When a terminal's clamping cage closes, it leaves part of the wire mouth open behind it. An insulating cover must travel with the cage and close that space against a stray wire of 1.8 mm.

Datum: the outer face of the cage's back wall, with the terminal open.
- The cage is 11.6 mm wide outside, with a 1.5 mm back wall, and moves 8.05 mm forward.
- Its top edge is cut down by 1.5 mm at the back wall and to 2.25 mm in front of the datum. Each side has another such notch from 8.55 to 10.35 mm in front.
- The mouth's rear edge lies 1.5 mm in front of the datum.
- Room: 5.5 mm behind the datum, 15 mm wide and 1.9 mm high.

The cage is live at 230 V. The cover is fitted by hand without tools, from behind. Annual need: 300,000.

A flat plate with two arms does the job and fits the cage's notches. It is 1.5 mm thick, the depth of the notches, so it lies flush with the cage's top edge.

The plate reaches 5.25 mm behind the cage, nearly all the room there is. With the cage closed, the mouth's edge is 8.05 − 1.5 = 6.55 mm behind it, so a 1.3 mm gap remains, too small for the 1.8 mm wire.

The arms are 1.2 mm thick and run along the cage's sides. Each ends in a 0.5 mm barb that drops into the front notch. Bending an arm by 0.5 mm over about 6.4 mm strains it by 1.5 × 1.2 × 0.5 / 6.4² = 2.2 %. Unfilled PA6 takes that once without harm, which a glass-filled grade might not; the V0 grade suits the live cage. The outline has no undercut through its thickness, so a simple two-part mould with many cavities makes it.

CAD program (build123d, mm):

```python
"""Shutter.

x and z count from the middle of the cage, and y points to the rear; the brief's datum lies at y = 11.85.
"""

from build123d import *

DRAFT = 0.6
PLAY = 0.2
WALL = 1.2
STRAP_T = 1.2
CAGE_T, CAGE_R, CAGE_H, CAGE_W, SHUTTER_T, SHUTTER_L = 1.5, 0.75, 9.5, 10.1, 1.5, 6
OPENING = 8.2
CAGE_DEPTH = CAGE_T + PLAY + STRAP_T + OPENING
SHUTTER_SEAT, BARB_Y = CAGE_DEPTH - CAGE_T / 2 - CAGE_R, (1.5, 3.3)


def prism(outline, start, end, mode=Mode.ADD, taper=DRAFT, plane=Plane.YZ, play=0):
    """Extrudes an outline from start to end along the plane's normal; it narrows by the draft."""
    with BuildPart(mode=Mode.PRIVATE) as feature:
        with BuildSketch(plane.offset(start)):
            Polygon(*outline, align=None)
            if play:
                offset(amount=play, kind=Kind.INTERSECTION)
        way = plane.z_dir * (1 if end > start else -1)
        extrude(amount=abs(end - start), dir=way)
        if taper:
            walls = [f for f in feature.faces() if abs(f.normal_at().dot(way)) < 0.5]
            draft(walls, Plane(plane.offset(start).origin, z_dir=way), taper)
    return add(feature.part, mode=mode)


# Clips round the cage and shuts the wire mouth behind it against a stray wire and a finger
side, jaw, tip, ledge = (CAGE_W + CAGE_T) / 2, CAGE_DEPTH - CAGE_T / 2, BARB_Y[0], BARB_Y[1] - 0.1
half = [(side - CAGE_T, jaw), (side - CAGE_T, SHUTTER_SEAT), (side, SHUTTER_SEAT), (side, ledge), (side - 0.5, ledge), (side - 0.5, ledge - 0.6),
        (side, tip), (side + WALL, tip), (side + WALL, CAGE_DEPTH + SHUTTER_L)]
with BuildPart() as shutter:
    prism(half + [(-x, y) for x, y in half[::-1]], CAGE_H / 2, CAGE_H / 2 - SHUTTER_T, plane=Plane.XY)

result = shutter.part
```
